This wing rib carries both the aileron's servo and the inboard end of the aileron's hinge; 80 are needed a year. From the main spar's axis (x aft) and the chord line (z up) it fits tubes of 50 mm at (0, 17), 20 mm at (160, 14) and 18 mm at (-165, 0.6), a pressed-in hinge bush of 12 mm at (210, 9), and a 19 mm cable sleeve at (80, 33), inside 1.5 mm skins of a 15 % thick section with 3 % camber that runs from x -176 to 370. The servo's shaft is at (85, 6), its 56 x 24 mm case reaches 42 mm ahead of that, and its M3 screws stand 66 x 14 mm apart, from 47 ahead to 19 behind; at its 10 N m peak, an 11 mm arm pushes the aileron's horn with 910 N.

The servo pushes on the horn and the hinge pushes back, so I put both on one plate. The 910 N then closes almost wholly within the rib and hardly loads the skins, and the 125 mm between shaft and hinge comes from one cutting program.

Plywood would not hold M3 threads or a pressed bush through years of servo changes. I use 4 mm 6061-T6: eight turns of M3 thread, at little weight.

The laser cuts the outline 1.65 mm inside the wing's surface, for skin and glue, and the tube holes 0.2 mm over size for bonding. The servo's window has 0.3 mm round the case. The screw holes are then tapped and the 12 mm bore is reamed. The front ends at the nose tube's centre, in a half-round seat, so the tube can be laid in from ahead. A 30 mm hole ahead of the spar takes out weight.

CAD program (CadQuery, mm):

```python
"""Aileron servo rib. It lies flat: x runs aft from the main spar's axis, y is the height over the chord line (the brief's z), and z is the plate's thickness."""

import math
import cadquery as cq

UPPER, LOWER = 1, -1
BOND = 0.15  # glue line between a frame and its skin
BLUNT = 5
PLATE = 4
SLEEVE_D = 19  # the hole for a cable's rubber sleeve
SERVO_CASE_X = (-42, 14)
SERVO_W = 24
SERVO_SCREWS = [(x, y) for x in (-47, 19) for y in (-7, 7)]
SHORT_ARM = 11
LINK_L = 125
BUSH_D = 12
SEMI_SPAN, WING_WALL = 2009, 1.5
SPAR_RISE = 17
SPAR_D = 50
REAR_SPAR = (160, 14)
REAR_SPAR_D = 20
SERVO_RIB_Y = 1284
NOSE_TUBE_D, NOSE_TUBE_RISE = 18, 0.6  # behind the seam of the leading edge
WING_LOOM_X = 80
LIGHTENING_AT = (-80, 15)
LIGHTENING_D = 30
AILERON_HINGE = (210, 9)
AILERON_HORN = 14
SLIP = 0.2  # a laser-cut hole over the tube that is bonded in it


def steps(first, last, count):
    return [first + (last - first) * k / count for k in range(count + 1)]


def between(x, xs, values):
    """The value at x on the straight line through two stations."""
    return values[0] + (values[1] - values[0]) * (x - xs[0]) / (xs[1] - xs[0])


def solve(function, low, high):
    """Where the function passes zero between low and high."""
    rising = function(high) > function(low)
    for _ in range(40):
        middle = (low + high) / 2
        low, high = (low, middle) if (function(middle) > 0) == rising else (middle, high)
    return middle


class Panel:
    """A straight-tapered flying surface with a NACA four-digit thickness: x along the chord, y along the span."""

    def __init__(self, span, noses, chords, thickness, camber=0):
        self.span = span
        self.noses = noses
        self.chords = chords
        self.thickness = thickness
        self.camber = camber

    def nose(self, y):
        return between(y, self.span, self.noses)

    def tail(self, y):
        return self.nose(y) + between(y, self.span, self.chords)

    def point(self, y, f, inset=0, face=UPPER):
        """x and height over the chord, at the fraction f squared of the chord, inset from that face."""
        def outside(f):
            u, chord = f * f, self.tail(y) - self.nose(y)
            half = 5 * self.thickness * (0.2969 * f - 0.126 * u - 0.3516 * u ** 2 + 0.2843 * u ** 3 - 0.1036 * u ** 4)
            return self.nose(y) + chord * u, chord * (half + face * self.camber * u * (1 - u) * (2 + 3.375 * (1 - u)))
        (x, z), (x0, z0), (x1, z1) = outside(f), outside(f - 1e-5), outside(f + 1e-5)
        run = math.hypot(x1 - x0, z1 - z0)
        return x + inset * (z1 - z0) / run, z - inset * (x1 - x0) / run

    def fraction(self, x, y, inset=0, face=UPPER):
        return solve(lambda f: self.point(y, f, inset, face)[0] - x, 0, 1.02)

    def height(self, x, y, inset=0, face=UPPER):
        return self.point(y, self.fraction(x, y, inset, face), inset, face)[1]

    def outline(self, y, inset=0, depth=5):
        """The whole section, drawn in XY, cut off square where its tail has thinned to depth."""
        end = solve(lambda x: self.height(x, y, inset, UPPER) + self.height(x, y, inset, LOWER) - depth, (self.nose(y) + self.tail(y)) / 2, self.tail(y))
        upper, lower = (
            [(x, face * z) for x, z in (self.point(y, f, inset, face) for f in steps(0, self.fraction(end, y, inset, face), 24))]
            for face in (UPPER, LOWER)
        )
        parameters = list(range(len(upper)))
        return (
            cq.Workplane("XY")
            .spline(upper, parameters=parameters)
            .lineTo(*lower[-1])
            .spline(lower[::-1], parameters=parameters)
            .wire()
        )


WING = Panel((0, SEMI_SPAN), (-235, -143), (665 + BLUNT, 472 + BLUNT), 0.15, 0.03)
AILERON_SERVO = (AILERON_HINGE[0] - LINK_L, AILERON_HINGE[1] - AILERON_HORN + SHORT_ARM)


def servo_window(place):
    """The window for a servo's case."""
    x0, x1 = SERVO_CASE_X
    return (
        cq.Workplane("XY")
        .center(place[0] + (x0 + x1) / 2, place[1])
        .rect(x1 - x0 + 0.6, SERVO_W + 0.6)
        .extrude(PLATE)
        .edges("|Z")
        .fillet(2)
    )


WING_INSET = WING_WALL + BOND
SERVO_RIB_LOOM = (WING_LOOM_X, 33)


def nose_tube_at(y):
    return WING.nose(y) + WING_INSET + NOSE_TUBE_D / 2, y, NOSE_TUBE_RISE


def make_aileron_servo_rib(screw_d=3):
    y = SERVO_RIB_Y + PLATE
    screws = [(AILERON_SERVO[0] + dx, AILERON_SERVO[1] + dy) for dx, dy in SERVO_SCREWS]
    plate = (
        WING.outline(y, WING_INSET)
        .pushPoints([(0, SPAR_RISE)]).circle((SPAR_D + SLIP) / 2)
        .pushPoints([REAR_SPAR]).circle((REAR_SPAR_D + SLIP) / 2)
        .pushPoints([LIGHTENING_AT]).circle(LIGHTENING_D / 2)
        .pushPoints(screws).circle(screw_d / 2)
        .pushPoints([AILERON_HINGE]).circle(BUSH_D / 2)
        .pushPoints([SERVO_RIB_LOOM]).circle(SLEEVE_D / 2)
        .extrude(PLATE)
    )

    # The rib ends at the nose tube's axis
    x, _, z = nose_tube_at(y)
    nose = cq.Workplane("XY").box(100, 200, 4 * PLATE).translate((x - 50, 0, 0))
    nose_tube = cq.Workplane("XY").center(x, z).circle((NOSE_TUBE_D + SLIP) / 2).extrude(PLATE)
    return plate.cut(servo_window(AILERON_SERVO)).cut(nose).cut(nose_tube)


result = make_aileron_servo_rib()
```
